This cover closes the underside of a small servo, 200,000 times a year. Heights run from its outer face, x from the middle of the length.
- It meets the middle case at height 6.6: outline 40.7 × 19.9 mm, walls 1.2, with corner pillars of 2 mm radius round the screws. It must locate itself there by hand.
- Four 2 mm screws at (±17.9, ±7.75) clamp it; their heads, 3.5 × 1.3, may not stand proud.
- The motor's tags and wires reach down to 1.5.
- A circuit board, 17.1 wide from x −1.1 to 18.9, has its underside at 9.0 and rests against ledges above. It may drop 0.3 at most.
- At x 20.35 a rubber grommet passes the end wall, centred at 4.3. Its neck, 6.1 × 3.1, must be squeezed by 0.4 each way; the middle case closes the top.
- The servo is tilted into a 41 mm panel opening, grommet end first. The grommet's flange reaches up to 6.25.

The cover is a shallow tray in glass-filled nylon, from a two-plate mould with no undercut. Its floor is 1.2 mm thick, which leaves 0.3 mm under the motor's tags.

Six keys on ribs from the floor slip inside the middle case with 0.1 mm of play. Four of them run on up to 8.75 and double as posts, so the board can drop only 0.25 mm. Rounded edges and 0.3 mm chamfers let them find their way by hand.

The corners are notched 1.3 mm deep for the screw heads, and the tray steps up over each notch to keep the wall. The grommet's notch is 5.7 mm wide and open to the seam, so the grommet is pushed in from above.

Outside runs a bevel 1.7 wide and 2 high. With a square edge, the diagonal from above the grommet to the far corner would be 41.1 mm, too long for the opening. The dimple in the middle keeps the gate mark from standing proud.

The model, in CadQuery:

```python
"""Bottom cover."""

import math
import cadquery as cq

CASE_L, CASE_W, CORNER_R = 40.7, 19.9, 1.0
DRAFT = 0.5
LOWER_SEAM = 6.6
SEAM_EDGE = 0.1  # the broken edge that marks each seam
WALL = 1.2
LIP_H = 0.8
LIP_PLAY = 0.1
KEY_L, KEY_T, KEY_R = 1.0, 1.1, 0.4  # the keys that locate the bottom cover
ROOM_R = 0.6  # inside corners between walls and pillars; the keys are rounded to clear them
SCREW_X, SCREW_Y = 17.9, 7.75
SCREW_HEAD_H = 1.3
SCREW_CLEAR_D = 2.2
PILLAR_R = 2.0  # corner pillars round the screws
KEY_X = SCREW_X - PILLAR_R - LIP_PLAY - KEY_L / 2
BEVEL_W, BEVEL_H, BEVEL_R = 1.7, 2.0, 0.5
NOTCH_R, NOTCH_DEPTH = 2.1, SCREW_HEAD_H
DIMPLE_D, DIMPLE_DEPTH, GATE_PIP_D = 1.9, 0.3, 1.0
EDGE_R = 0.3
CHAMFER = 0.3  # length of every lead-in
BOARD_Z = 9.0
BOARD_X0 = -1.1
BOARD_PLAY = 0.25
LEAD_Z = 4.3
GROMMET_NOTCH = (5.7, 2.7)  # 0.4 less than the neck each way, so that its rubber grips the lead
SCREWS = [(sx * SCREW_X, sy * SCREW_Y) for sx in (-1, 1) for sy in (-1, 1)]


def level(z):
    return cq.Workplane("XY", origin=(0, 0, z))


def lean(height):
    """How far a face with draft leans over a height."""
    return height * math.tan(math.radians(DRAFT))


def case_size(z, wall=0.0):
    """Length and width of the case at height z, less a wall on each side."""
    less = 2 * (lean(abs(z - LOWER_SEAM)) + wall)
    return CASE_L - less, CASE_W - less


def case_outline(z):
    radius = CORNER_R - (CASE_L - case_size(z)[0]) / 2
    outline = cq.Sketch().rect(*case_size(z)).vertices().fillet(radius)
    return outline.moved(cq.Location((0, 0, z)))


def corners(z, radius, height, taper=0.0):
    """The four corners of the case, each rounded about its screw."""
    reach = 5
    blocks = (
        cq.Sketch()
        .rarray(2 * (SCREW_X + reach - radius), 2 * (SCREW_Y + reach - radius), 2, 2)
        .rect(2 * reach, 2 * reach)
        .reset()
        .vertices()
        .fillet(radius)
    )
    return level(z).placeSketch(blocks).extrude(height, taper=taper)


def at_wall(point):
    """Whether a corner of the room lies where a pillar meets a wall."""
    return abs(point.x) > SCREW_X + 0.5 or abs(point.y) > SCREW_Y + 0.5


def room(seam, end, wall):
    """The hollow of a case part from its seam to height end, with draft on walls and pillars."""
    height = seam - end
    hollow = (
        level(end)
        .rect(*case_size(end, wall))
        .workplane(offset=height)
        .rect(*case_size(seam, wall))
        .loft(ruled=True)
        .cut(corners(end, PILLAR_R + lean(height), height, DRAFT))
    )
    hollow = (
        hollow.edges()
        .filter(lambda e: abs(e.Center().z - (seam + end) / 2) < 0.01 and at_wall(e.Center()))
        .fillet(ROOM_R)
    )
    return hollow.faces("<Z").edges().fillet(EDGE_R)


length, width = case_size(BEVEL_H)
inner_l, inner_w = case_size(LOWER_SEAM, WALL)
inner_bevel = 1.3  # follows the bevel outside

# bevel round the outer face
bevel = (
    level(0)
    .rect(length - 2 * BEVEL_W, width - 2 * BEVEL_W)
    .workplane(offset=2 * BEVEL_H)
    .rect(length + 2 * BEVEL_W, width + 2 * BEVEL_W)
    .workplane(offset=LOWER_SEAM + 1 - 2 * BEVEL_H)
    .rect(length + 2 * BEVEL_W, width + 2 * BEVEL_W)
    .loft(ruled=True)
)
cover = (
    cq.Workplane("XY")
    .placeSketch(case_outline(0), case_outline(LOWER_SEAM))
    .loft()
    .intersect(bevel)
)
cover = (
    cover.edges()
    .filter(lambda e: BEVEL_H - 1 < e.BoundingBox().zmin and e.BoundingBox().zmax < BEVEL_H + 1)
    .fillet(BEVEL_R)
)
cover = cover.faces(">Z").edges().chamfer(SEAM_EDGE)

# the tray, with a step over each notch
floor_l, floor_w = inner_l - 2 * inner_bevel, inner_w - 2 * inner_bevel
tray_bevel = (
    level(WALL)
    .rect(floor_l, floor_w)
    .workplane(offset=LOWER_SEAM)
    .rect(floor_l + 2 * LOWER_SEAM, floor_w + 2 * LOWER_SEAM)
    .loft(ruled=True)
)
tray = (
    room(LOWER_SEAM, WALL, WALL)
    .intersect(tray_bevel)
    .cut(corners(WALL, NOTCH_R + 0.9, NOTCH_DEPTH))
)
cover = cover.cut(tray)

key_y = inner_w / 2 - LIP_PLAY - KEY_T / 2
rib_h = LOWER_SEAM - WALL
for x, top in (
    (-KEY_X, LOWER_SEAM + LIP_H),
    (BOARD_X0 + KEY_L / 2, BOARD_Z - BOARD_PLAY),
    (KEY_X, BOARD_Z - BOARD_PLAY),
):
    # ribs from the floor up the side walls; those at the ends merge with the pillars
    ribs = (
        level(WALL)
        .pushPoints([(x, -key_y - 0.1), (x, key_y + 0.1)])
        .rect(KEY_L + 0.25 + 2 * lean(rib_h), KEY_T + 0.2 + 2 * lean(rib_h))
        .extrude(rib_h, taper=DRAFT)
    )
    # inside the middle case; the tall ones keep the board under its ledges
    key_outlines = (
        cq.Sketch()
        .push([(x, -key_y), (x, key_y)])
        .rect(KEY_L, KEY_T)
        .reset()
        .vertices()
        .fillet(KEY_R)
    )
    keys = (
        level(LOWER_SEAM)
        .placeSketch(key_outlines)
        .extrude(top - LOWER_SEAM, taper=1)
        .faces(">Z")
        .edges()
        .chamfer(CHAMFER)
    )
    cover = cover.union(ribs).union(keys)

cover = cover.cut(corners(0, NOTCH_R, NOTCH_DEPTH, DRAFT))

# notch for the grommet
grommet_notch = (
    cq.Workplane("XY", origin=(CASE_L / 2, 0, LEAD_Z - GROMMET_NOTCH[1] / 2))
    .rect(3 * WALL, GROMMET_NOTCH[0])
    .workplane(offset=LOWER_SEAM)
    .rect(3 * WALL + 2 * lean(LOWER_SEAM), GROMMET_NOTCH[0] + 2 * lean(LOWER_SEAM))
    .loft(ruled=True)
)
cover = cover.cut(grommet_notch)

screw_holes = level(0).pushPoints(SCREWS).circle(SCREW_CLEAR_D / 2).extrude(LOWER_SEAM)
gate_dimple = level(0).circle(DIMPLE_D / 2).circle(GATE_PIP_D / 2).extrude(DIMPLE_DEPTH)
cover = cover.cut(screw_holes).cut(gate_dimple)

result = cover
```
